A bellows-sealed hand valve needs a removable cover that closes its vacuum chamber and carries the stem's drive. Heights count from the joint face, positive towards the knob.

- Body flange: Ø74, twelve M5 threads on Ø64.5 for 20 mm bolts, and a Ø52.5 knife edge 0.65 mm behind its face in a Ø57 recess.
- Copper gasket between them: Ø57 x Ø50 x 2 mm.
- Bellows end ring: Ø47, bore Ø34, upper face at -0.5 mm, with a 0.8 mm lip for a permanent, gas-tight joint.
- Guide bush: Ø24.95, its Ø29.95 head seated at 12.7 mm.
- Drive nut: Ø46, underside at 13 mm, held by four M4 x 16 screws on Ø38 through its 10 mm flange, midway between bolts.
- Load: 3.8 kN on the nut, away from the body.
- Vacuum below, air inside the bellows; helium leak 1e-9 mbar·l/s at most.
- Bake-out: 200 °C.
- Quantity: 2,000 a year.

Three things meet in this cover: a metal seal, the bellows' weld and the stem's guide. All must share one axis, so I turn it from 304 bar and cut the bore, register and knife edge in one chucking. The holes are drilled afterwards.

The Ø52.5 knife edge matches the flange's and sits 0.65 mm behind the face, out of harm's way. Its recess runs inward to Ø47, clear of the gasket's Ø50 bore.

A Ø47 boss stands 0.5 mm proud of the face and brings the bellows seam out to where a laser can reach it from the side. Below it, a Ø33.9 x 1 mm register centres the end ring.

The Ø25 bore holds the bush over 13.7 mm, boss and register included. At 12.7 mm thick, the cover leaves 7.3 mm of each M5 bolt for the flange's threads.

The nut's load is 3,800 / 4 = 950 N a screw. Each M4 engages 5.7 mm of a blind thread 8.5 mm deep, so none bottoms.

CAD program (CadQuery, mm):

```python
"""Bonnet."""

from math import radians, tan
import cadquery as cq

EDGE = 0.3  # broken edges and lead-ins
RIM = 0.5  # chamfer on the top rim and the bore's mouth
SLIP = 0.1  # play of spigots in their sockets
KNIFE_D, KNIFE_TIP, KNIFE_FLOOR = 41.9, 0.65, 1.2  # every knife edge is cut with its floor: diameter +-0.1, tip +-0.05, Ra 0.8
KNIFE_OUTER, KNIFE_INNER = 20, 30  # flanks, to the face and to the axis
KNIFE_FOOT_D = KNIFE_D - 2 * (KNIFE_FLOOR - KNIFE_TIP) * tan(radians(KNIFE_INNER))
FLANGE_D = 74
BONNET_T = 12.7
GASKET_D = 57
BONNET_KNIFE_D = 52.5
BONNET_FOOT_D = BONNET_KNIFE_D - (KNIFE_D - KNIFE_FOOT_D)
BONNET_HEEL_D = BONNET_KNIFE_D + 2 * (KNIFE_FLOOR - KNIFE_TIP) / tan(radians(KNIFE_OUTER))
BOLTS, BOLT_CIRCLE = 12, 64.5  # as much bolt section to each mm of knife edge as a DN40 CF flange has
BOLT_CLEAR = 5.5
SCREW_D = 4
SCREW_PITCH = 0.7
NUT_SCREWS = 4
NUT_CIRCLE = 38
NUT_TURN = 45
TAP_DEPTH, TAP_DRILL_DEPTH, DRILL_POINT = 8.5, 10.5, 140
POPPET_D = 47
REGISTER_D, REGISTER_H = 34, 1  # centres the bellows end ring
WELD_BOSS_H = 0.5  # brings the bonnet's seam out beyond its face
BUSH_D = 25


def tapped_hole(d, pitch):
    """A blind thread from z = 0 downward."""
    drill_r = (d - pitch) / 2
    return (
        cq.Workplane("XZ")
        .polyline([
            (0, 0),
            (0, -TAP_DRILL_DEPTH),
            (drill_r, drill_r / tan(radians(DRILL_POINT / 2)) - TAP_DRILL_DEPTH),
            (drill_r, -TAP_DEPTH),
            (d / 2, -TAP_DEPTH),
            (d / 2, 0),
        ])
        .close()
        .revolve()
    )


def knife_recess(inner_d):
    """The room for half of the bonnet gasket, from z = 0 upward."""
    return (
        cq.Workplane("XZ")
        .polyline([
            (inner_d / 2, 0),
            (inner_d / 2, KNIFE_FLOOR),
            (BONNET_FOOT_D / 2, KNIFE_FLOOR),
            (BONNET_KNIFE_D / 2, KNIFE_TIP),
            (BONNET_HEEL_D / 2, KNIFE_FLOOR),
            (GASKET_D / 2, KNIFE_FLOOR),
            (GASKET_D / 2, 0),
        ])
        .close()
        .revolve()
    )


flange = (
    cq.Workplane("XY")
    .circle(FLANGE_D / 2)
    .circle(BUSH_D / 2)
    .extrude(BONNET_T)
    .faces(">Z").edges().chamfer(RIM)
    .faces("<Z").edges(cq.selectors.RadiusNthSelector(-1)).chamfer(EDGE)
)
weld_boss = cq.Workplane("XY").circle(POPPET_D / 2).circle(BUSH_D / 2).extrude(-WELD_BOSS_H)
register = (
    cq.Workplane("XY")
    .circle((REGISTER_D - SLIP) / 2)
    .circle(BUSH_D / 2)
    .extrude(-(WELD_BOSS_H + REGISTER_H))
)
bolt_holes = (
    cq.Workplane("XY")
    .polarArray(BOLT_CIRCLE / 2, 0, 360, BOLTS)
    .circle(BOLT_CLEAR / 2)
    .extrude(BONNET_T)
)
screw_hole = tapped_hole(SCREW_D, SCREW_PITCH).val()
screw_holes = (
    cq.Workplane("XY", origin=(0, 0, BONNET_T))
    .polarArray(NUT_CIRCLE / 2, NUT_TURN, 360, NUT_SCREWS)
    .eachpoint(lambda loc: screw_hole.moved(loc), useLocalCoordinates=True)
)

result = (
    flange
    .cut(knife_recess(POPPET_D))
    .union(weld_boss)
    .union(register)
    .cut(bolt_holes)
    .cut(screw_holes)
)
```
